We need the contact that grips one blade of a plug-in meter and passes 200 A to a cable lug. Four go in each socket: 240,000 a year.

The blade is upright, 19 x 2.4 mm, and arrives from above, perhaps a few millimetres off line. Its centre sits 2 mm to one side of the contact's, along the blade's width. Pushing in all four blades may take 450 N, so 112 N here.

Below, the contact lies flat on the lug's foot. One M6 screw comes up through it, and two 3.2 mm holes in the foot, 8 mm either side of the screw along the blade's width, can keep it square.

Above its base, it must leave room for a steel guide 11 wide and 2 thick, then a nut plate 12 x 20 x 6, then a spring clip that presses on the contact from outside the blade. Total height is limited to 40 mm. Keep copper at or below 3.5 A/mm².

Half-hard copper strip carries the current and still springs a little, while the separate clip supplies lasting pressure. It is pierced, formed on a multi-slide and tinned.

The section is an M: a flat base, two sides, and two leaves folded down between them. Both leaves share the current, so 24 mm of 1.2 strip gives 200 / (2 x 24 x 1.2) = 3.5 A/mm², right at the limit. The folds form a V mouth that leads a stray blade in.

At rest the leaves stand 1.6 mm apart, and the blade spreads each by 0.4. They end 15 mm above the underside, clear of the nut plate, whose top is at 9.2. The sides are 13.1 apart inside, which passes the 12 mm plate and leaves room beside the leaves for the clip.

Two pegs, half sheared 0.7 mm out of the base, drop into the lug's holes. One screw alone would let the jaw turn.

The part in build123d (millimetres):

```python
"""Jaw."""

from math import radians, tan
from build123d import *

T, R = 1.5, 1.5                       # the helpers' defaults, not used here: the jaw has JAW_T and JAW_R
JAW_T, JAW_R, JAW_L, JAW_H, MOUTH = 1.2, 1, 24, 37, 30
JAW_W = 15.5
JAW_GAP, LEAF_END = 1.6, 15                           # a blade spreads each leaf 0.4
PEG_D, PEG_H, PEG_Y, BOLT_HOLE = 3, 0.7, 8, 6.4       # two half shears keep the jaw square on its lug
DOWN = (Align.CENTER, Align.CENTER, Align.MAX)


def both_sides(half):
    return [(-x, y) for x, y in reversed(half)] + half


def bent(middle, t=T, r=R):
    """Section of a bent sheet, from the corners of its middle line."""
    with BuildSketch() as section:
        with BuildLine():
            FilletPolyline(*middle, radius=r + t / 2)
        trace(line_width=t)
    return section.sketch


def half_shear(d, h, t=T):
    Cylinder(d / 2, h, align=DOWN)
    with Locations((0, 0, t)):
        Cylinder(d / 2, h, align=DOWN, mode=Mode.SUBTRACT)


def jaw_line():
    side, leaf = (JAW_W - JAW_T) / 2, (JAW_GAP + JAW_T) / 2
    apex = JAW_H - JAW_R - JAW_T + (JAW_R + JAW_T / 2) / tan(radians(MOUTH / 2))
    return both_sides([(side, JAW_T / 2), (side, apex), (leaf, apex - (side - leaf) / tan(radians(MOUTH))), (leaf, LEAF_END)])


with BuildPart() as jaw:
    with BuildSketch(Plane.XZ):
        add(bent(jaw_line(), JAW_T, JAW_R))
    extrude(amount=JAW_L / 2, both=True)
    Cylinder(BOLT_HOLE / 2, 4 * JAW_T, mode=Mode.SUBTRACT)
    with Locations((0, -PEG_Y), (0, PEG_Y)):
        half_shear(PEG_D, PEG_H, JAW_T)

result = jaw.part
```
